Background: the high-pressure hose of a tank-washing robot plugs in at its rear wall. This fitting takes the water and turns it up into a second hose that leads to the deck.

What it has to do:
- Sit on the outer face of an 8 mm stainless wall, within a free area 29 wide and 50 high, which the head of the rear axle's bolt bounds on the left. The space behind the wall is dry and must stay so; it can be reached with a key during assembly.
- Inlet: G 1/4 female, pointing rearward and 30° up, so that the plug stays off the floor when the robot pitches.
- Outlet: M10 × 1 female, straight up, its axis 39 mm from the wall.
- Carry 15 L/min at 200 bar, proof 300 bar.
- Withstand 260 N upward on the plug's end, about 83 mm from the wall.
- Drinking water; 200 pieces a year.

Two ports at 60° to each other and a flat foot suit a block milled from 304, with no welds under pressure. It is 20 mm wide and 26 mm high.

The inlet face is cut square to the 30° axis, so that the plug's sealing ring lies flat. A 4 mm hole from the inlet meets a 5 mm hole from the outlet directly below the hose. Beside the G 1/4 thread 3.4 mm of wall remain, which 200 bar loads to about 50 MPa.

Four M5 threads in the foot take screws from inside the hull. They end blind, more than 20 mm short of the water. Spray can still creep under the foot and into the wall's screw holes, so each screw needs a bonded seal under its head, on the wall's dry side. The plug's 260 N at 83 mm makes 21.6 N m. Over the 20.5 mm from the foot's upper edge to the lower screws, that is about 530 N for each of the two, which M5 holds easily.

The part in build123d (millimetres):

```python
"""Inlet elbow."""

import math
from build123d import *

PITCH = {2: 0.4, 3: 0.5, 4: 0.7, 5: 0.8, 8: 1.25, 10: 1.5}  # metric coarse threads
G14 = (13.157, 1.337)  # G 1/4 pipe thread, ISO 228: diameter, pitch
HOSE_THREAD = (10, 1)
POINT = 140
INLET_W = 20
INLET_H = 26
INLET_HOSE = 39
INLET_MOUTH, INLET_RISE, INLET_FACE = (59, 3), 30, 20  # the water plug points up, so that the tail clears the floor to 43 degrees of pitch
INLET_SCREWS = [(a * 5.5, b * 7.5) for a in (-1, 1) for b in (-1, 1)]


def polar(r, angle, centre=(0, 0)):
    return centre[0] + r * math.cos(math.radians(angle)), centre[1] + r * math.sin(math.radians(angle))


def bearing_to(a, b):
    return math.degrees(math.atan2(b[1] - a[1], b[0] - a[0]))


def corners(profile):
    """A turned profile, (diameter, z) or (diameter, z, chamfer) at each corner, as (radius, z) points."""
    plain, points = [(c[0] / 2, c[1]) for c in profile], []
    for k, corner in enumerate(profile):
        if len(corner) == 2:
            points.append(plain[k])
        else:
            points += [polar(corner[2], bearing_to(plain[k], plain[(k + step) % len(plain)]), plain[k]) for step in (-1, 1)]
    return points


def half_section(profile):
    with BuildSketch(Plane.XZ) as sketch:
        with BuildLine():
            Polyline(*corners(profile), close=True)
        make_face()
    return sketch.sketch


def point_of(d):
    return d / 2 / math.tan(math.radians(POINT / 2))


def core(d, pitch=None):
    """The tap drill."""
    return round(d - (pitch or PITCH[d]) + 0.001, 1)


def drilled(d, depth):
    """A blind hole, from z = 0 down."""
    with BuildPart() as hole:
        revolve(half_section([(0, 0), (d, 0), (d, -depth), (0, -depth - point_of(d))]), axis=Axis.Z)
    return hole.part


def tap_room(d, depth, pitch=None):
    """How deep the drill goes under a thread."""
    return depth + 1.6 * (pitch or PITCH[d])


def tapped(d, depth, pitch=None):
    """A blind tapped hole, from z = 0 down."""
    small, deep = core(d, pitch), tap_room(d, depth, pitch)
    with BuildPart() as hole:
        revolve(half_section([(0, 0), (d, 0), (d, -depth), (small, -depth), (small, -deep), (0, -deep - point_of(small))]), axis=Axis.Z)
    return hole.part


def facing(origin, normal):
    return Location(Plane(origin=origin, z_dir=normal))


PORT_TAP, INLET_TAP, INLET_SCREW_TAP, WATERWAY = 9, 12.5, 8.5, 5
INLET_RUN = (INLET_MOUTH[0] - INLET_HOSE) / math.cos(math.radians(INLET_RISE))
INLET_CROSSING = polar(-INLET_RUN, INLET_RISE, INLET_MOUTH)


def inlet_outline():
    """From the side: the rear wall is at x = 0, and y is up."""
    chin, rise = polar(INLET_FACE / 2, INLET_RISE - 90, INLET_MOUTH), math.tan(math.radians(INLET_RISE))
    heel, brow = chin[0] - (chin[1] + INLET_H / 2) / rise, chin[0] - (INLET_H / 2 - chin[1]) * rise
    with BuildSketch() as sketch:
        Polygon((0, -INLET_H / 2), (heel, -INLET_H / 2), chin, (brow, INLET_H / 2), (0, INLET_H / 2), align=None)
    return sketch.sketch


with BuildPart() as elbow:
    extrude(inlet_outline(), amount=INLET_W / 2, both=True)
    with Locations(facing((INLET_HOSE, INLET_H / 2, 0), (0, 1, 0))):  # M10 x 1 hose port
        add(tapped(HOSE_THREAD[0], PORT_TAP, HOSE_THREAD[1]), mode=Mode.SUBTRACT)
        add(drilled(WATERWAY, INLET_H / 2 - INLET_CROSSING[1]), mode=Mode.SUBTRACT)
    with Locations(facing((*INLET_MOUTH, 0), (*polar(1, INLET_RISE), 0))):  # G 1/4 water inlet
        add(tapped(G14[0], INLET_TAP, G14[1]), mode=Mode.SUBTRACT)
        add(drilled(WATERWAY - 1, INLET_RUN), mode=Mode.SUBTRACT)
    with Locations(*[facing((0, y, x), (-1, 0, 0)) for x, y in INLET_SCREWS]):
        add(tapped(5, INLET_SCREW_TAP), mode=Mode.SUBTRACT)

result = elbow.part
```
